Please design the core on which a metal detector's search coil is wound by hand, and which stays in the coil for good.

The coil has 24 turns of 0.5 mm enamelled wire, six side by side and four high. Its mean size is 162 mm fore and aft by 172 across, with corners of 20 mm mean radius. Wound, the bundle is 3.5 mm wide and 2.9 thick, and a band of 0.4 mm tape goes round it on each side. During winding two loose flat cheeks hold the wire in and the core flat.

Afterwards the core is glued onto a foam pad of 170 x 216 mm, with its centre on the pad's, and a second pad is glued on top. The pads must not squeeze the wire. The coil is pulsed at up to about 225 V, and anything conducting inside it would be detected. It rides outdoors at the robot's nose, so weight counts. We make five a year.

Wire under tension runs straight between corners, so only the corners need a core. I use four round lobes of 18.25 mm radius, centred 61 mm fore and aft and 66 mm to each side. The innermost wire lies on them, which brings the bundle's mean radius to 20 mm. Two crossed arms, 10 mm wide, join the lobes and leave the rest open, which saves weight.

The sheet is 4 mm thick. The taped bundle measures 2.9 + 0.8 = 3.7 mm, so the upper pad rests on the former and not on the wire.

ABS doesn't conduct and takes glue. A laser cuts the whole outline from flat sheet in one pass, with no tool to pay for, and there is nothing to bend. ABS melts at the cut and its smoke is toxic, with some hydrogen cyanide in it, so the laser must have a fume filter or an exhaust to the outside. Any melted bead is scraped off the lobes before winding, to spare the enamel.

The model, in CadQuery:

```python
"""Coil former. Its centre is at x = 208, y = 0, with x pointing forward; its underside, which is glued to the foam pad, is at z = 0."""

import math
import cadquery as cq

COIL_X, COIL_SIZE, COIL_R = 208, (162, 172), 20
COIL_WIRE = 0.5
COIL_PITCH = 0.6
COIL_LAYERS = 6
FORMER, FORMER_ARM = 4, 10
SIDES = (-1, 1)
COIL_INNER_R = COIL_R - (COIL_LAYERS - 1) * COIL_PITCH / 2
COIL_CORNERS = [(COIL_X + x * (COIL_SIZE[0] / 2 - COIL_R), y * (COIL_SIZE[1] / 2 - COIL_R)) for x in SIDES for y in SIDES]

arm = cq.Vector(*COIL_CORNERS[-1]) - cq.Vector(COIL_X, 0)
former = cq.Workplane("XY").pushPoints(COIL_CORNERS).circle(COIL_INNER_R - COIL_WIRE / 2).extrude(FORMER)
for s in SIDES:
    former = former.union(
        cq.Workplane("XY", origin=(COIL_X, 0, 0))
        .transformed(rotate=(0, 0, s * math.degrees(math.atan2(arm.y, arm.x))))
        .rect(2 * arm.Length, FORMER_ARM)
        .extrude(FORMER)
    )

result = former
```
